The input shaft of a prosthetic hand's gear drive carries a belt pulley between two bearings. One bearing sits in the frame. Please design the piece that holds the other and comes off for a belt change.

Heights are from the end face of the frame's round boss, 20.8 mm across and on the shaft's axis. The boss has two M2 threads, 8.6 mm either side of the axis on the line toward the motor. The pulley is 11.6 mm across and reaches 5.2 mm high. The two belt runs leave toward the motor with 8.9 mm between their tooth tips.

The bearing is 5 mm outside and 2.3 wide, with a 6.1 × 0.6 mm flange on the pulley's side; the flange's face away from the pulley lies at 5.95. A cover leaves 9.2 mm of height. The belt transmits up to 15 mN m and runs at up to 13,750 rpm, so the two bearings, whose middles are 7 mm apart, must line up. Make 250 a year.

The piece is an arch over the pulley, milled from 7075 bar. One leg has to stand between the belt runs. At 7.4 mm wide it leaves about 0.75 mm to the teeth on either side, and the belt comes out with the shaft once the arch is gone.

Alignment comes from a lip 0.8 mm deep that grips the boss, 20.78 ± 0.01 on 20.80 ± 0.01 mm. The lip and the bearing's seat are cut together, so they share one axis. The screws only clamp.

The lip is only 7.4 mm wide, so it has to fit without play. With 0.1 mm of play the arch could shift sideways by about 0.1 mm before the screws stopped it. Over 7 mm that tilts the bearings by 0.8°, and ball bearings of this kind take less than 0.2°. So the lip is 0 to 0.04 mm smaller than the boss, and the legs spring onto it over a 0.2 mm lead-in. The frame's designer is asked to hold the boss to 20.80 ± 0.01 mm and to cut it in one setting with the frame's bearing seat, so that those two share an axis as well.

The inside is 12.4 mm across, 0.4 mm clear of the pulley's flange all round. The web over it is 1.85 mm thick and ends 7.8 mm above the boss, under the cover. The bearing's flange rests against its inner face. Both screw heads are sunk 2.6 mm, and the outer edge has a 2 mm chamfer.

CAD program (CadQuery, mm):

```python
"""Bridge. The boss's end face is at Z = -12.6, and heights above it run toward -Z. X points toward the motor."""

import math
import cadquery as cq

SEAT = 0.01


def polar(radius, angle, centre=(0, 0)):
    return centre[0] + radius * math.cos(math.radians(angle)), centre[1] + radius * math.sin(math.radians(angle))


def bearing_of(start, end):
    return math.degrees(math.atan2(end[1] - start[1], end[0] - start[0]))


def ring_of(count, radius, first=0):
    return [polar(radius, first + k * 360 / count) for k in range(count)]


INPUT_BOSS = (20.8, -12.6)
BRIDGE_SCREWS = ring_of(2, 8.6)
BRIDGE_SIDES = (-20.4, -18.55)
BRIDGE_WIDTH = 7.4


def contour(profile):
    """A turned profile of (diameter, z) or (diameter, z, chamfer), as points (radius, z)."""
    corners, points = [(p[0] / 2, p[1]) for p in profile], []
    for k, (corner, given) in enumerate(zip(corners, profile)):
        sides = (corners[k - 1], corners[(k + 1) % len(corners)])
        points += [polar(given[2], bearing_of(corner, side), corner) for side in sides] if len(given) > 2 else [corner]
    return points


LIP_BORE = INPUT_BOSS[0] - 0.02  # both held to 0.01 either way, so that the legs spring onto the boss without play
BRIDGE = [(5 - SEAT, BRIDGE_SIDES[0]), (22.4, BRIDGE_SIDES[0], 2), (22.4, INPUT_BOSS[1] + 0.8), (LIP_BORE, INPUT_BOSS[1] + 0.8, 0.2),
          (LIP_BORE, INPUT_BOSS[1]), (12.4, INPUT_BOSS[1]),
          (12.4, BRIDGE_SIDES[1]), (5 - SEAT, BRIDGE_SIDES[1], 0.15)]
BRIDGE_SEAT = -17.8

result = (
    cq.Workplane("XZ")
    .polyline(contour(BRIDGE))
    .close()
    .revolve(360, (0, 0), (0, 1))
    .intersect(cq.Workplane("XY").box(30, BRIDGE_WIDTH, 50))
    .faces("<Z")
    .workplane(origin=(0, 0, 0))
    .pushPoints(BRIDGE_SCREWS)
    .cboreHole(2.2, 4, BRIDGE_SEAT - BRIDGE_SIDES[0])
)
```
